Hold the outer ring of a 35 mm ball bearing in the front flange of a servo motor, against 98 N of thrust out of its seat, which reaches it if the springs that push the shaft forward slacken. The ring's rear face is the datum and stands 0.2 mm proud of the flange, which has four M2.5 threads on a 42 mm circle inside a round recess of 49.98 mm. The bearing's inner ring, 21.4 mm across, turns with the shaft at up to 5000 rpm, and the potted winding begins 2.5 mm behind the datum. The motor is built 20,000 times a year.

Only 2.5 mm lie between bearing and winding, and that decides the shape: a flat plate with sunk screws. At 2 mm thick it leaves 0.5 mm of air. The countersinks are 1.4 mm deep, so the heads end flush.

The bore is 30.5 mm, so the plate presses on the outer 2 mm or so of the bearing's ring and stays well clear of the turning inner ring. The outside is 49.6 mm and drops into the recess with play, because the screws place it. Since the ring stands 0.2 mm proud, the plate meets the bearing before the flange, and the screws really clamp it.

Four screws share 98 N, about 25 N each, so mild steel DC01 is ample. The ring is blanked in one stroke, then drilled, countersunk and zinc-plated.

The part in FreeCAD (millimetres):

```python
"""Bearing retainer. Clamps the front bearing's outer ring, on which z = 0 lies."""

import math
import FreeCAD as App
import Part
from FreeCAD import Vector

M25_CLEAR = 2.8
SUNK_D = 5.6  # head of the countersunk M2.5 screws, ISO 10642
RETAINER_D, RETAINER_BORE, RETAINER_T = 49.6, 30.5, 2
RETAINER_SCREW_R = 21
QUARTERS = (0, 90, 180, 270)


def polar(radius, degrees):
    return radius * math.cos(math.radians(degrees)), radius * math.sin(math.radians(degrees))


RETAINER_HOLES = [polar(RETAINER_SCREW_R, a + 45) for a in QUARTERS]

retainer = Part.makeCylinder(RETAINER_D / 2, RETAINER_T)
retainer = retainer.cut(Part.makeCylinder(RETAINER_BORE / 2, RETAINER_T))

sink_depth = (SUNK_D - M25_CLEAR) / 2  # 90 degree countersink
for x, y in RETAINER_HOLES:
    retainer = retainer.cut(Part.makeCylinder(M25_CLEAR / 2, RETAINER_T, Vector(x, y, 0)))
    retainer = retainer.cut(
        Part.makeCone(M25_CLEAR / 2, SUNK_D / 2, sink_depth, Vector(x, y, RETAINER_T - sink_depth))
    )

result = retainer
Part.show(result)
```
